The lower end of a servo's output gear turns on a fixed hollow journal, and this bearing goes between them. Heights are from the bearing's underside.

- Journal: glass-filled nylon, 4.93 mm across, ending at 2.7 with a 0.3 chamfer. Its foot, radius 3.35, lies 0.2 below the bearing.
- Seat in the gear: from 0.1 to 3.0, 7.92 across the crests of twelve ribs, with a lead-in. The bearing is pressed in and must stay.
- Above the seat, a small loose plate 7 mm long rests on the bearing's end face.
- Load: 108 N sideways at stall. The foot also bears the push when another bearing is pressed onto the shaft.
- Motion: ±90°, up to 333°/s. No oiling in service.
- 60,000 a year.

The bearing turns slowly under a high load and is never oiled again. Sintered bronze holds oil in its pores, and pressing gives the finished shape with no machining, which suits 60,000 a year.

The bore is 5 mm, which gives 0.07 mm of play on the journal, for damp, heat and a slightly offset upper bearing. About 2.25 mm of length bears, so 108 N is 108 / (4.93 x 2.25) = 10 MPa.

Outside it is 8 mm across, 0.08 mm tight over the ribs of the seat. It is 3 mm long. Its upper face ends flush with the seat and carries the plate; its lower end stands 0.1 mm out of the gear, so that a flat tool can press it fully home. The foot touches only bronze in any case, since its radius of 3.35 mm is less than the seat's 3.96 mm.

All four edges have chamfers of 0.15 mm. Each ends in a flat land of the same width, because the punches would otherwise need feather edges that chip.

CAD program (CadQuery, mm):

```python
"""Bush."""

import cadquery as cq

JOURNAL_D = 5
BUSH_D = 8
BUSH_L = 3
BUSH_CHAMFER = 0.15
BUSH_LAND = 0.15

# each chamfer ends in a land, for the punches
inner, outer, step = JOURNAL_D / 2, BUSH_D / 2, BUSH_LAND + BUSH_CHAMFER
end = [
    (inner, BUSH_CHAMFER),
    (inner + BUSH_LAND, BUSH_CHAMFER),
    (inner + step, 0),
    (outer - step, 0),
    (outer - BUSH_LAND, BUSH_CHAMFER),
    (outer, BUSH_CHAMFER),
]

bush = (
    cq.Workplane("XZ")
    .polyline(end + [(r, BUSH_L - z) for r, z in reversed(end)])
    .close()
    .revolve(360, (0, 0, 0), (0, 1, 0))
)

result = bush
```
